Two lengths of aluminium I-rail for a hanging tunnel robot meet end to end with a 1 mm gap, and this part ties their lower flanges together while pressed rollers pass on both sides of it. It lies in a recess 20 mm wide and 4 mm deep along the middle of the rail's underside, where each length has M4 threads, 8 mm deep, at 20 and 60 mm from the joint; nothing may stand below the underside. With both units near the joint it is pulled with 1.4 kN, the tunnel is damp, and 40 are needed a year.

The strip has to carry tension in a shallow recess and may not stand out of it, so I make it 3 mm thick. The full 4 mm of depth would leave nothing for tolerance: sheet and extruded recess can each be off by a tenth or two, and the strip might then stand some 0.3 mm below the underside. At 3 mm it lies 1 mm inside, which covers that, and the 2.25 mm deep countersinks still fit. Stainless 304 suits the damp, and a flat shape like this is simply laser-cut, then drilled and countersunk.

At 19.5 mm wide it has 0.25 mm of play each side, enough to drop into an extruded recess. Four countersunk M4 screws sit at 20 and 60 mm each side of the joint, so no head stands in the way. The weakest section is at a countersunk hole, where about 40 mm² remains: 1,400 / 40 = 35 MPa, far below the 200 MPa or so at which 304 yields. Each rail's two screws share the pull at 700 N apiece.

The length is 150 mm, which leaves 15 mm beyond the outer holes. The corners are rounded to 3 mm.

CAD program (CadQuery, mm):

```python
"""Splice strip, drawn upside down: z = 0 lies against the recess's floor, and the countersunk face looks down in the rail. The joint is at y = 0."""

import cadquery as cq

CLEAR = {3: 3.4, 4: 4.5, 5: 5.5, 6: 6.6, 8: 9, 10: 11}  # ISO 273 medium
SINK = {3: 6.8, 4: 9, 5: 11.2, 6: 13.5}  # countersinks for ISO 10642
RECESS_W, RECESS_H = 20, 4
SPLICE_STRIP = (RECESS_W - 0.5, 150, RECESS_H - 1)  # 1 inside the underside, for the tolerances of sheet and recess
STRIP_SCREWS = [(0, y) for y in (-60, -20, 20, 60)]


def plate(size):
    return (
        cq.Workplane("XY")
        .box(*size, centered=(True, True, False))
        .edges("|Z")
        .fillet(min(size[2], 4))
    )


def make_splice_strip():
    return (
        plate(SPLICE_STRIP)
        .faces(">Z")
        .workplane(origin=(0, 0, SPLICE_STRIP[2]))
        .pushPoints(STRIP_SCREWS)
        .cskHole(CLEAR[4], SINK[4], 90)
    )


result = make_splice_strip()
```
